- Closes the middle of a gripper's jaw guide from below, to keep chips off the wedge.
- Datum: centre of the housing's flat underside; X is jaw travel.
- Housing: a slot 14 wide runs along X. Beside it lie flat aluminium lands from Y ±7 to ±13, 6 mm thick.
- Jaws: their inner ends are 2.6 mm above the underside and move from X ±1 (closed) to ±7 (open). Their lower faces run 0.3 mm above the underside and start at X ±3.8 (closed) to ±9.8 (open).
- Finger pads start at X ±10 when closed and hang below the underside.
- Fingers start at X ±9, 2 mm below the underside.
- No load but handling. It comes off for greasing.
- Indoor air, 1,500 a year.

Two limits settle the length. The sheet must overlap the jaws when they are open, with their ends at X 7, and stay clear of the pads at X 10 when they close. At 19 mm it reaches 9.5: 2.5 mm of overlap and 0.5 mm of gap. But that overlap is with ends 2.6 mm up. The open jaws' lower faces start at X 9.8, 0.3 mm beyond the sheet and 0.3 mm above it, which leaves a slit of 0.42 mm from edge to edge. Finer chips can reach the wedge there. A longer sheet would meet the pads before it gained a useful overlap, so the wedge must be wiped whenever the sheet comes off for greasing. Its 26 mm width covers both lands.

Thickness is limited by the fingers, which pass 2 mm below the underside. Sheet of 1.5 mm leaves 0.5 mm, provided nothing stands proud. So it is held by four countersunk M2 screws, whose 4.48 mm sinks are about 1 mm deep and fit within the sheet.

A flat blank needs no tool: laser-cut from DC01, drilled and countersunk in a jig, then blackened against rust. The corners are rounded to 1 mm.

CAD program (build123d, mm):

```python
"""Cover sheet, drawn upside down: z = 0 lies on the housing's underside and Z points down, away from the housing."""

from build123d import *

BODY_W = 36
BEVEL = 5
COVER_L, COVER_W, COVER_T, COVER_R = 19, BODY_W - 2 * BEVEL, 1.5, 1
COVER_SCREW_X = 5.5
COVER_SCREW_Y = 9.25
COVER_HOLE_D = 2.4
COVER_SINK_D = 4.48


def corners(x, y):
    return [(x, y), (-x, y), (-x, -y), (x, -y)]


COVER_SCREWS = corners(COVER_SCREW_X, COVER_SCREW_Y)


def on_top(points, z):
    return [Location((x, y, z)) for x, y in points]


with BuildPart() as cover:
    with BuildSketch():
        RectangleRounded(COVER_L, COVER_W, COVER_R)
    extrude(amount=COVER_T)
    with Locations(on_top(COVER_SCREWS, COVER_T)):
        CounterSinkHole(COVER_HOLE_D / 2, COVER_SINK_D / 2, counter_sink_angle=90)

result = cover.part
```
